Squeezing this lever unlocks the gate of a fall-arrest hook. At rest it must block the gate. Datum: its pivot; x toward its tail, y outward to the hand, z across.

- Plate of the hook: 6.5 mm thick, centred on z = 0.
- Rivet: 5.88 mm shank from a head at z = 10.7 to a shoulder at z = -9, then a 4.9 mm neck to z = -10.5, where it is set.
- Two gate legs, z = 3.45 to 4.95 on each side, end at (7.6, -16.9). They push toward the pivot with 1.93 kN in total, and must not turn the lever.
- Squeezed by 21°, tail inward, it must let the legs pass between its walls.
- Rest stop: a rounded rib end, 3.8 mm wide, centred at (-4.7, 11.1).
- The squeeze ends on the hook's spine, 12 mm from the pivot.
- A spring with coils out to z = ±8.3 fits inside.
- Gloved use in rain and grit, 50,000 a year.

The legs push at the pivot, so the lever needs a stiff strut there and little else. I fold a channel 21 mm wide from 1.5 mm C45, stamped in a progressive die, hardened and zinc plated. Its walls leave 18 mm inside for the spring and the passing legs.

Each wall has a finger, stepped inward to z = 3.45 so that it meets the leg edge to edge. The plate guides it with 0.2 mm of play. The finger's end is a shallow crown of 12 mm radius, 0.25 mm short of the leg and square to the line through the pivot, so the push has no arm to turn the lever.

The back's outside lies at y = 13.5, so its inside meets the spine at 12 mm. Its front edge at x = -3 rests on the rib. Holes of 6 and 5 mm fit the rivet's shank and neck. For gloves there are 26 serrations at 1.25 mm pitch, sawn 0.2 mm deep, since the die can't coin across the folds.

The model, in CadQuery:

```python
"""Lock lever."""

import math
import cadquery as cq

PLATE = 6.5
SHEET, FOLD_R, CHANNEL = 1.5, 3, 21
BACK_FLAT = CHANNEL / 2 - FOLD_R - SHEET
SIDE_PLAY = 0.2  # the plate guides legs and fingers, and so keeps them in line
STEP_FROM, STEP_ANGLE, STEP_R = -5, 70, 2.25  # the walls step inward; on the lever parallel to its back
STEP_DEPTH = (CHANNEL - PLATE) / 2 - SHEET - SIDE_PLAY
STEP_FLAT = (STEP_DEPTH - (2 * STEP_R + SHEET) * (1 - math.cos(math.radians(STEP_ANGLE)))) / math.sin(math.radians(STEP_ANGLE))
LEVER_BACK = 13.5
LEVER_FRONT = -3
LEVER_TAIL = 39
FINGER = [(5.3, -17.5, 1.5), (8.4, -16.3, 12), (11.7, -14, 2)]
LEVER_WALL = [(LEVER_FRONT, 15), (LEVER_FRONT, 10.1, 1), (-11, 6, 9), (-10, -5.5, 9), *FINGER,
              (11.3, -2.3, 1.5), (45.5, -4.3, 8), (44.3, 10.5, 3), (LEVER_TAIL, 10.5, 1), (LEVER_TAIL, 15)]
PIVOT_HOLE, NECK_HOLE = 6, 5
TAIL_DIMPLE = {"at": (39.6, 1.6), "w": 4.4, "h": -1.2}  # set in from the corner
GROOVES, GROOVE_PITCH, GROOVE_WIDTH, GROOVE_DEPTH = 26, 1.25, 0.5, 0.2
GROOVE_RUNOUT = 10  # the serrations are sawn, since the die coins nothing across a fold
LEVER_GRIP = {"from": 3, "wrap": 62}


def region(corners):
    """The closed outline through the corners, rounded where they have a radius; the first has none."""
    outline = cq.Workplane("XY", origin=(0, 0, -1)).moveTo(*corners[0])
    for before, corner, after in zip(corners, corners[1:], corners[2:] + corners[:1]):
        point = cq.Vector(*corner[:2])
        if len(corner) == 2:
            outline = outline.lineTo(point.x, point.y)
            continue
        to_before = (cq.Vector(*before[:2]) - point).normalized()
        to_after = (cq.Vector(*after[:2]) - point).normalized()
        reach = corner[2] / math.tan(to_before.getAngle(to_after) / 2)
        start, end = point + to_before * reach, point + to_after * reach
        outline = outline.lineTo(start.x, start.y).tangentArcPoint((end.x, end.y), relative=False)
    return outline.close()


def emboss(form, level):
    """The metal that a pressed form adds to a wall whose outside lies at level, and the hollow behind it."""
    h = abs(form["h"])
    return [
        cq.Solid.makeCone(form["w"] / 2 + h, form["w"] / 2, h, cq.Vector(*form["at"], z), cq.Vector(0, 0, -1))
        for z in (level - SHEET, level)
    ]


def groove(back, wrap):
    """Half of a serration, seen along the channel."""
    r = FOLD_R + SHEET - GROOVE_DEPTH
    a, b = math.radians(wrap), math.radians(wrap - 20)
    return (
        cq.Workplane("ZY", origin=(LEVER_GRIP["from"], 0, 0))
        .moveTo(0, back - GROOVE_DEPTH)
        .lineTo(BACK_FLAT, back - GROOVE_DEPTH)
        .tangentArcPoint((r * math.sin(a), r * (math.cos(a) - 1)))
        .tangentArcPoint((GROOVE_RUNOUT * (math.sin(a) - math.sin(b)), GROOVE_RUNOUT * (math.cos(a) - math.cos(b))))
        .lineTo(CHANNEL, back + 1)
        .lineTo(0, back + 1)
        .close()
    )


# the outside of half the channel, as a solid bar
step = math.radians(STEP_ANGLE)
bend = STEP_R + SHEET
bar = (
    cq.Workplane("ZY", origin=(80, 0, 0))
    .moveTo(0, LEVER_BACK)
    .lineTo(BACK_FLAT, LEVER_BACK)
    .tangentArcPoint((FOLD_R + SHEET, -FOLD_R - SHEET))
    .lineTo(CHANNEL / 2, STEP_FROM)
    .tangentArcPoint((-bend * (1 - math.cos(step)), -bend * math.sin(step)))
    .line(-STEP_FLAT * math.sin(step), -STEP_FLAT * math.cos(step))
    .tangentArcPoint((-STEP_R * (1 - math.cos(step)), -STEP_R * math.sin(step)))
    .vLine(-15)
    .hLineTo(0)
    .close()
    .extrude(100)
)

# its skin, trimmed to the outline of the wall and thickened inward
blank = region(LEVER_WALL).extrude(CHANNEL + 1).val()
sheets = []
for strip in bar.faces("not(|X or <Z or <Y)").vals():
    for face in strip.intersect(blank).Faces():
        outward = face.normalAt().dot(face.Center())
        sheets.append(face.thicken(-SHEET if outward > 0 else SHEET))
part = cq.Workplane("XY").newObject(sheets).combine()

raised, hollow = emboss(TAIL_DIMPLE, CHANNEL / 2)
part = part.union(cq.Workplane(obj=raised)).cut(cq.Workplane(obj=hollow))

serration = groove(LEVER_BACK, LEVER_GRIP["wrap"]).extrude(GROOVE_WIDTH / 2, both=True)
serrations = cq.Compound.makeCompound(
    [serration.translate((i * GROOVE_PITCH, 0, 0)).val() for i in range(GROOVES)]
)
part = part.cut(cq.Workplane(obj=serrations))

part = part.mirror("XY", union=True)
part = part.cut(cq.Workplane("XY").circle(NECK_HOLE / 2).extrude(CHANNEL, both=True))
part = part.cut(cq.Workplane("XY").circle(PIVOT_HOLE / 2).extrude(CHANNEL))

result = part
```
